Three motor leads run side by side from an open, wet motor into a well that holds bare terminals, and this piece has to close the passage round them. The passage is a straight-sided channel 40 mm wide. Its floor of hard potting lies 16 mm below the top, where a cover with a flat gasket presses down. The leads are 6.3 mm across in silicone, 11 mm apart, with the middle one on the channel's centre line, and their axes lie 8 mm above the floor. Along the leads 5 mm is free. The seal goes on before the terminal lugs are crimped, and lifts out with the motor. Each spraying drone has four such motors, so 1,200 are needed a year. Water, pesticide and motor warmth reach it.

A block of soft rubber, slightly too large for its place, seals on every side without glue, so it can lift out with the motor. EPDM stands water, water-based spray and the warmth. The oils and solvents in some pesticides swell it, so in EPDM, as drawn, the seal misses its need. It must be cut from soft FKM sheet instead, which stands water, the warmth, the oils and most of those solvents. A few, such as ketones, swell FKM too, so the seal is still looked at whenever the motor is out. A swollen one is replaced, which takes new lugs on the leads.

It is cut flat from 5 mm sheet with a steel-rule die, a cheap tool that cuts the outline and holes in one stroke. A moulded seal would need a costlier tool for the same shape.

The block is 40.6 mm wide, 0.3 mm over on each side of the channel. It is 16.3 mm high, so it stands 0.3 mm proud until the cover's gasket presses it down. Three 6 mm holes, 11 mm apart, grip the 6.3 mm leads. At least 5 mm of rubber is left between the holes and round them, so the block doesn't tear when it is threaded on. The leads go in before crimping, so it needs no slits that could leak.

The model, in CadQuery:

```python
"""Phase seal. It is threaded on the phases before their lugs are crimped, and lifts out with the motor."""

import cadquery as cq

PHASE_D = 6.3
MOUNT_ZS = (14, 46)
WELL_W = 40
POTTING_TOP = 30
PHASE_YS = (-11, 0, 11)
PHASE_Z = 38
SEAL_XS, SEAL_SQUEEZE = (-57, -52), 0.3  # a rubber block round the phases shuts the well off from the motor

MOUNT_TOP = MOUNT_ZS[1]
SEAL_T = SEAL_XS[1] - SEAL_XS[0]

# Lies flat: x across the channel from its centre line, y up. The channel's floor is at y = 30 and its top at y = 46; the block's 0.3 mm of extra height is drawn below the floor.
result = (
    cq.Workplane("XY")
    .center(0, (POTTING_TOP - SEAL_SQUEEZE + MOUNT_TOP) / 2)
    .rect(WELL_W + 2 * SEAL_SQUEEZE, MOUNT_TOP - POTTING_TOP + SEAL_SQUEEZE)
    .extrude(SEAL_T)
    .faces(">Z")
    .workplane(origin=(0, 0, SEAL_T))
    .pushPoints([(y, PHASE_Z) for y in PHASE_YS])
    .hole(PHASE_D - SEAL_SQUEEZE)
)
```
